A removable rod in a board rack is latched at its top by this plunger, which a spring pushes up into a steel plate.

Heights are measured down from the plate's inner face:

- The plate is 1.5 mm thick and has a 6 mm hole.
- The rod is 8 mm across and ends 9 mm down. Its bore is 6 mm, but the last 2.5 mm is rolled in to a 4.8 mm mouth after the plunger is in. The plunger must not come out.
- A spring 5.5 mm across sits in the bore, its upper end 20.5 mm down.
- Fingers pull the plunger down by 4 mm, which must bring it clear of the plate.
- Sideways load at the plate: 50 N.
- Wiped with isopropanol; 6,000 a year.

Everything is round and on one axis, so the plunger is turned from 8 mm bar in one set-up and parted off. Stainless 303 cuts freely and needs no plating, which would wear off under the fingers.

From the top, a 5 mm spigot reaches up 2.5 mm, through the plate, so a 4 mm pull clears it with 1.5 mm to spare. Its edge is chamfered to find the hole. The 8 mm collar rests on the plate and gives the fingers 5 mm to hold. The gap of 4 mm below it is the stroke.

The neck is 4.6 mm across to pass the mouth, and 7.5 mm long for mouth and stroke together. The 5.9 mm piston below can't pass. Under sideways load the piston can jam in its bore before the neck touches the rod's mouth. The neck then bends most where it meets the piston, 14 mm below the plate's outer face: 50 x 14 / 9.6 = 73 MPa. Stainless 303 yields at about 190 MPa or more, so it holds.

The model, in build123d:

```python
"""Plunger. The face of its collar at z = 0."""

from build123d import *

EDGE = 0.5
ROD_D = 8
SPIGOT_D = 5
SPIGOT_L = 2.5
PLUNGER_COLLAR, NECK_D, NECK_L, PISTON_D, PISTON_L = 5, 4.6, 7.5, 5.9, 8
PLUNGER_L = PLUNGER_COLLAR + NECK_L + PISTON_L

with BuildPart() as plunger:
    for d, top, length in ((SPIGOT_D, SPIGOT_L, SPIGOT_L), (ROD_D, 0, PLUNGER_COLLAR),
                           (NECK_D, -PLUNGER_COLLAR, NECK_L), (PISTON_D, PISTON_L - PLUNGER_L, PISTON_L)):
        with Locations((0, 0, top - length / 2)):
            Cylinder(d / 2, length)
    chamfer(plunger.edges().sort_by(Axis.Z)[-1], EDGE)

result = plunger.part
```
